Front plate that carries a filament extruder on a robot's tool.

- Datum: the feed motor's axis, z up, mm.
- Behind: a NEMA 17 motor, 42 square, 22 pilot. In front: a feeder of the same size. Four M3 screws on a 31 square clamp the feeder through the plate to the motor.
- Sides: two cheeks 116 apart, which reach down to z 77. M5 screws come through them at z 94 and 154.
- Front: a filament guide with two M4 screws on the centre line, at z 131 and 145.
- The nozzle's tip is at z −50. It may strike a print with 100 N, forward or back.
- 300 a year.

The cheeks' screws enter from the sides, so the plate needs enough thickness for threads in its edge. At 10 mm an M5 thread has 2.5 of metal on each side. In 6 mm only 0.5 would be left.

That thickness also keeps the nozzle steady. A knock of 100 N, 144 below the lower cheek screws, gives 100 × 144 / (76 × 10² / 6) = 11 MPa and about 0.2 mm of movement.

The plate is 116 wide between the cheeks. Below them it narrows to 76, which still leaves 17 beside the motor. It ends level with the motor's lower edge, so the hot end hangs free.

A 22.5 hole takes the motor's pilot, and four clearance holes let the feeder's screws through to the motor. The guide's M4 threads go right through.

Outline and pilot hole are laser-cut from 6061-T6. The other holes are drilled and tapped in a jig, then the plate is tumbled and, with its threads plugged, powder-coated.

The part in CadQuery (millimetres):

```python
"""Extruder hanger. The feed motor's axis lies at y = 0, z = -274, so heights above it are z + 274; the front looks toward -x."""

from math import radians, tan
import cadquery as cq

PITCH = {3: 0.5, 4: 0.7, 5: 0.8, 6: 1, 8: 1.25, 10: 1.5, 12: 1.75, 16: 2, 20: 2.5, 24: 3}  # ISO 261
CLEAR = {3: 3.4, 4: 4.5, 5: 5.5, 6: 6.6, 8: 9, 10: 11, 12: 13.5, 16: 17.5, 20: 22, 24: 25}  # ISO 273


def tapped_cutter(d, length, point=140):
    """A blind tapped hole that goes down along -y from the origin."""
    r = (d - PITCH[d]) / 2
    depth = length + 2 * PITCH[d]
    tip = depth + r / tan(radians(point / 2))
    return (
        cq.Workplane("XY")
        .polyline([(0, 0), (d / 2, 0), (d / 2, -length), (r, -length), (r, -depth), (0, -tip)])
        .close()
        .revolve(360, (0, 0), (0, 1))
    )


TOOL_HALF = 58
FEED_Z = -274
HANGER_T, HANGER_HALF, HANGER_X, HANGER_TOP, HANGER_Z = 10, 38, -281, -80, -197  # the front plate; it narrows below the cheeks
HANGER_SCREWS = [(HANGER_X + HANGER_T / 2, z) for z in (-120, -180)]
STEPPER_HALF = 21
STEPPER_SCREWS = [(y, FEED_Z + z) for y in (-15.5, 15.5) for z in (-15.5, 15.5)]
GUIDE_SCREWS = [(0, -129), (0, -143)]
HANGER_SIDE = [(HANGER_HALF, FEED_Z - STEPPER_HALF), (HANGER_HALF, HANGER_Z), (TOOL_HALF, HANGER_Z), (TOOL_HALF, HANGER_TOP)]
HANGER = HANGER_SIDE + [(-y, z) for y, z in HANGER_SIDE[::-1]]
HANGER_PILOT = 22.5

hanger = (
    cq.Workplane("YZ", origin=(HANGER_X, 0, 0))
    .polyline(HANGER)
    .close()
    .extrude(HANGER_T)
    .edges("|X")
    .filter(lambda e: abs(e.Center().y) < TOOL_HALF - 1)
    .fillet(8)
    .edges("|X and (<Y or >Y)")
    .fillet(3)
)

# motor pilot, motor screws, guide screws
hanger = (
    hanger.pushPoints([(0, FEED_Z)])
    .circle(HANGER_PILOT / 2)
    .cutBlind(HANGER_T)
    .pushPoints(STEPPER_SCREWS)
    .circle(CLEAR[3] / 2)
    .cutBlind(HANGER_T)
    .pushPoints(GUIDE_SCREWS)
    .circle(4 / 2)
    .cutBlind(HANGER_T)
)

# cheek screws
for x, z in HANGER_SCREWS:
    drill = tapped_cutter(5, 13).translate((x, TOOL_HALF, z))
    hanger = hanger.cut(drill).cut(drill.mirror("XZ"))

result = hanger
```
